Background: a hose feeds the closed end of a hydraulic cylinder through this connection.

Requirements:
- Take a male G1/8 fitting to ISO 228, with an 8 mm long thread and a bonded seal 15.9 mm across that needs a flat face.
- Sit on a barrel of S355, 82.55 mm outside diameter, over a 6 mm oil way that is drilled through the connection afterwards.
- Sealing face square to the oil way and no more than 65 mm from the barrel's axis.
- Towards the cylinder's end there is 19 mm of room from the oil way's centreline.
- Hold 180 bar in work and 270 bar at proof; never removed.
- 2,000 a year, for a shop that welds by hand.

It stays on the barrel for good, so I make it a weld-on boss of S355, sawn from 22.2 mm square bar and turned.

The upper part is 17.5 mm in diameter. After its edge is broken, 16.5 mm of flat face is left for the 15.9 mm seal. The G1/8 thread is 8.5 mm deep for the fitting's 8 mm, and ends 2.2 mm above the barrel, clear of the weld's root. The face therefore stands 52 mm from the barrel's axis.

The square bar remains as the foot, with its corners turned to 28 mm and its top sloping up to the boss. The foot reaches 11.1 mm towards the cylinder's end, which leaves room there for a 3 mm weld. Its underside is milled to the barrel's radius, so the seam has no gap to bridge.

The model, in CadQuery:

```python
"""Base port."""

import cadquery as cq

EDGE = 0.5  # broken edges
BARREL_OD = 82.55
BASE_PORT_TOP = 52
BASE_PORT_D = 17.5
G1_8 = (9.73, 0.907, 8.8, 8.5)  # major diameter, pitch, core, length
PAD_W, PAD_D, PAD_TOP, PAD_RIM = 22.225, 28, 46, 43
PORT_BOTTOM = 38  # before the saddle is cut


def half_section(*corners):
    """Half a section through the axis, from (diameter, z) corners."""
    return cq.Workplane("XZ").polyline([(d / 2, z) for d, z in corners]).close()


def boss(d, top, pipe, *foot):
    """A tapped boss, saddled to the barrel; foot is its outline below the top, as (diameter, z) corners."""
    major, _, core, length = pipe
    wall = half_section(
        (major, top),
        (major, top - length),
        (core, top - length),
        (core, PORT_BOTTOM),
        *foot,
        (d, top - EDGE),
        (d - 2 * EDGE, top),
    )
    barrel = cq.Workplane("YZ").circle(BARREL_OD / 2).extrude(d, both=True)
    return wall.revolve(360, (0, 0), (0, 1)).cut(barrel)


port = boss(
    BASE_PORT_D, BASE_PORT_TOP, G1_8, (PAD_D, PORT_BOTTOM), (PAD_D, PAD_RIM), (BASE_PORT_D, PAD_TOP)
).intersect(cq.Workplane("XY").rect(PAD_W, PAD_W).extrude(BASE_PORT_TOP + 1))

result = port
```
